The drone's tail light shows through the sloping rear face of a fin on its canopy. We need the window for it, 30,000 a year.

Measure from the fin's heel, up the slope. The face is 13 mm long. It narrows evenly from 9.8 mm wide at the heel to 5.0 mm at 11 mm up, and at least 0.7 mm of fin must remain on each side. Near the heel there is 1.4 mm of depth before the body's rear wall. The canopy's recess will be cut to suit your outline.

One small green lamp sits inside the body and shines aft through an opening 7 mm wide, reaching from about 0.3 to 5.3 mm above the heel. The whole window should glow, not just a spot. It carries no load but gets knocked in falls.

A clear window would show the lamp as a dot low down, so I use milky polycarbonate, which scatters the light and takes knocks. It is injection moulded as a flat plate, and its flat back gives a simple parting face.

The outline follows the fin: a trapezoid from 0.7 to 11.2 mm up the slope, 7.8 mm wide below and 3.1 mm above. That leaves a frame of nearly 0.9 mm on each side. The corners are rounded to 0.6 mm, so the recess has no sharp corners either.

At 1.1 mm the plate stays clear of the rear wall at the heel. It has no clips, since there is no room for them in the frame; it is glued into the recess.

The model, in CadQuery:

```python
"""Tail lens."""

import cadquery as cq

TAIL_LENS, LENS_T = (0.7, 11.2), 1.1        # from the heel, up the slope
LENS_W, LENS_CORNER = (7.8, 3.1), 0.6       # across its lower and upper edge


def lens_half(at):
    return (LENS_W[0] + (LENS_W[1] - LENS_W[0]) * (at - TAIL_LENS[0]) / (TAIL_LENS[1] - TAIL_LENS[0])) / 2


def make_tail_lens():
    """The fin's rear face; built lying, with that face on z = 0."""
    right = [(lens_half(at), at) for at in TAIL_LENS]
    return (
        cq.Workplane("XY")
        .polyline(right + [(-x, y) for x, y in right[::-1]])
        .close()
        .extrude(-LENS_T)
        .edges("|Z")
        .fillet(LENS_CORNER)
    )


result = make_tail_lens()
```
